- Carries one end of a robot's gantry beam and hides its cables. 200 a year.
- Datum: base underside, on the post's centre line, at the base's side face; y back, z up.
- Base side, 110 high: M6 threads at y −36 and 22, z 20 and 85; dowels 4 at (−36, 52), (36, 40); 35 mm cable hole at z 55.
- Beam end, same plane: M5 threads at y −6.5 and −22.5, z 370.5 and 454.5; dowels at y −14.5; belt adjuster M4 at (−17.5, 412.5).
- Buffer stud M4 at (−42.5, 412.5).
- Home sensor at (−47, 436.5): M3 at y −41, z ±9.5; lead at y −40; its flag overruns up to 9.5 deep.
- Cables and air tubes leave toward the beam at (24, 405), in a flat bundle 25 × 10 mm, through a bushing of 30 mm bore.
- Beam cover on the front, y −52: M3 23 outward, z 390.5 and 434.5.
- Cap on the top, z 461, level with the beam's top: M3 6 and 26 outward, y ±48.5.
- Load: 170 N down, 23 N m forward.

Cables need a hollow post and the load tips it forward, so I make it a box 104 mm deep and 32 mm wide, extruded in 6063-T6 and cut to 461 mm.

Front, rear and inner walls are 7 mm thick; the inner one takes the bolts and dowels of base and beam. The outer wall only closes the box, so 3.5 mm will do. Fore and aft the section has 1.7 million mm⁴. Over the 327 mm from upper base bolts to beam, 23 N m moves the top by 23,000 × 327² / (2 × 69,000 × 1.7 million) = 0.01 mm.

The screws sit inside the box, so the outer wall has 11 mm and 9 mm holes in line with them for heads and driver. Cable openings are 34 mm, for snap-in bushings. The sensor's flag runs into a 12 mm deep hole, mostly inside the front wall. All holes for base and beam are made in one set-up, which keeps the beam square to the base.

The part in CadQuery (millimetres):

```python
"""Left post."""

import cadquery as cq

PITCH = {3: 0.5, 4: 0.7, 5: 0.8, 6: 1.0}
CLEAR = {3: 3.4, 4: 4.5, 5: 5.5, 6: 6.6}
LEAD_IN = 0.4
DOWEL, PRESS = 4, 0.02  # holes for pressed pins are reamed so much under size
FOOT_H = 15
BASE_W = 450
HALF = BASE_W / 2
SEAT_V = 27
RAIL_15 = dict(w=15, h=10, pitch=40, length=440, top=16, gap=4, block=(42.1, 32), holes=(20, 25), deep=4)  # MGN15C
END_BOLTS = [(u, v) for u in (-42, 42) for v in (6.5, 22.5)]
END_DOWELS = [(-42, 14.5), (42, 14.5)]
PULLEY_V, PULLEY_HUB, PULLEY_W = 2, 6, 19
BELT_V = PULLEY_V + PULLEY_HUB + PULLEY_W / 2
CARRIAGE_T = 8
CARRIAGE_V = SEAT_V + RAIL_15["top"]
BUFFER_V = 42.5
SENSOR_U, SENSOR_V = 24, CARRIAGE_V + CARRIAGE_T / 2  # the flag runs through the fork, and on into a hole in the wall behind it
SENSOR_PITCH = 19
SENSOR_EAR = 6
SENSOR_LEAD = 7
SENSOR_WAY_D, FLAG_WAY_D, FLAG_WAY_L = 4.5, 6.2, 12
SENSOR_LEAD_V = SENSOR_V - SENSOR_LEAD
POST_W, POST_D, POST_H, POST_FRONT = 32, 104, 461, 446
POST_Y = POST_FRONT + POST_D / 2
POST_WALL, POST_SKIN = 7, 3.5
POST_BOLTS = [(y, z) for y in (-36, 22) for z in (20, 85)]
POST_DOWELS = [(-36, 52), (36, 40)]
POST_CAP_SCREWS = [(x, y) for x in (6, 26) for y in (-48.5, 48.5)]
WAY_D = 34
WAY_Z = 55
EXIT_Z = 405
ACCESS_D = 9
BOLT_ACCESS_D = 11
BEAM_Z = 427.5
BEAM_BACK = 498
COVER_SCREW = 22
X_COVER_SCREW_X = 248
CHAIN_Y = 522

INNER = cq.Workplane("YZ")
OUTER = cq.Workplane("YZ", origin=(-POST_W, 0, 0))
FRONT = cq.Workplane("XZ", origin=(0, -POST_D / 2, 0))
TOP = cq.Workplane("XY", origin=(0, 0, POST_H))


def seat(part, face, points, d, depth):
    """A bore with a lead-in."""
    return part.copyWorkplane(face).pushPoints(points).cskHole(d, d + 2 * LEAD_IN, 90, depth)


def tapped(part, face, points, m, depth):
    """A blind thread over its tap drill."""
    pitch = PITCH[m]
    part = part.copyWorkplane(face).pushPoints(points).hole(m, depth)
    drill = round((m - pitch) * 20) / 20
    return part.copyWorkplane(face).pushPoints(points).hole(drill, depth + 2 * pitch)


SENSOR_SCREWS = (-SENSOR_PITCH / 2, SENSOR_PITCH / 2)


def beam_end(points):
    """Points of the beam's end face, u up from its middle and v forward from its back, in the post's y and z."""
    return [(BEAM_BACK - POST_Y - v, BEAM_Z - FOOT_H + u) for u, v in points]


# The face on the base lies at x = 0; the post runs outward toward -x.
cavity = (
    cq.Workplane("XY")
    .center(-(POST_WALL + POST_W - POST_SKIN) / 2, 0)
    .rect(POST_W - POST_SKIN - POST_WALL, POST_D - 2 * POST_WALL)
    .extrude(POST_H)
    .edges("|Z").fillet(2)
)
post = (
    cq.Workplane("XY")
    .center(-POST_W / 2, 0)
    .rect(POST_W, POST_D)
    .extrude(POST_H)
    .edges("|Z").fillet(2)
    .cut(cavity)
)

post = post.copyWorkplane(INNER).pushPoints(POST_BOLTS).hole(CLEAR[6], POST_WALL)
post = post.copyWorkplane(OUTER).pushPoints(POST_BOLTS).circle(BOLT_ACCESS_D / 2).cutBlind(POST_SKIN)
post = seat(post, INNER, POST_DOWELS + beam_end(END_DOWELS), DOWEL - PRESS, POST_WALL)
post = seat(post, INNER, [(0, WAY_Z), (CHAIN_Y - POST_Y, EXIT_Z)], WAY_D, POST_WALL)
post = post.copyWorkplane(INNER).pushPoints(beam_end(END_BOLTS)).hole(CLEAR[5], POST_WALL)
post = tapped(post, INNER, beam_end([(0, BUFFER_V)]), 4, POST_WALL - 0.4)
post = (
    post.copyWorkplane(OUTER)
    .pushPoints(beam_end(END_BOLTS + [(0, BELT_V)]))
    .circle(ACCESS_D / 2)
    .cutBlind(POST_SKIN)
)
post = (
    post.copyWorkplane(FRONT)
    .pushPoints([(HALF - X_COVER_SCREW_X, BEAM_Z - FOOT_H + s * COVER_SCREW) for s in (-1, 1)])
    .hole(3, POST_WALL)
)
post = tapped(post, TOP, [(-x, y) for x, y in POST_CAP_SCREWS], 3, 8)

post = post.copyWorkplane(INNER).pushPoints(beam_end([(0, BELT_V)])).hole(CLEAR[4], POST_WALL)  # tension screw
post = post.copyWorkplane(INNER).pushPoints(beam_end([(SENSOR_U, SENSOR_LEAD_V)])).hole(SENSOR_WAY_D, POST_WALL)
post = post.copyWorkplane(INNER).pushPoints(beam_end([(SENSOR_U, SENSOR_V)])).hole(FLAG_WAY_D, FLAG_WAY_L)
post = (
    post.copyWorkplane(INNER)
    .pushPoints(beam_end([(SENSOR_U + u, SENSOR_V - SENSOR_EAR) for u in SENSOR_SCREWS]))
    .hole(3, POST_WALL)
)

result = post
```
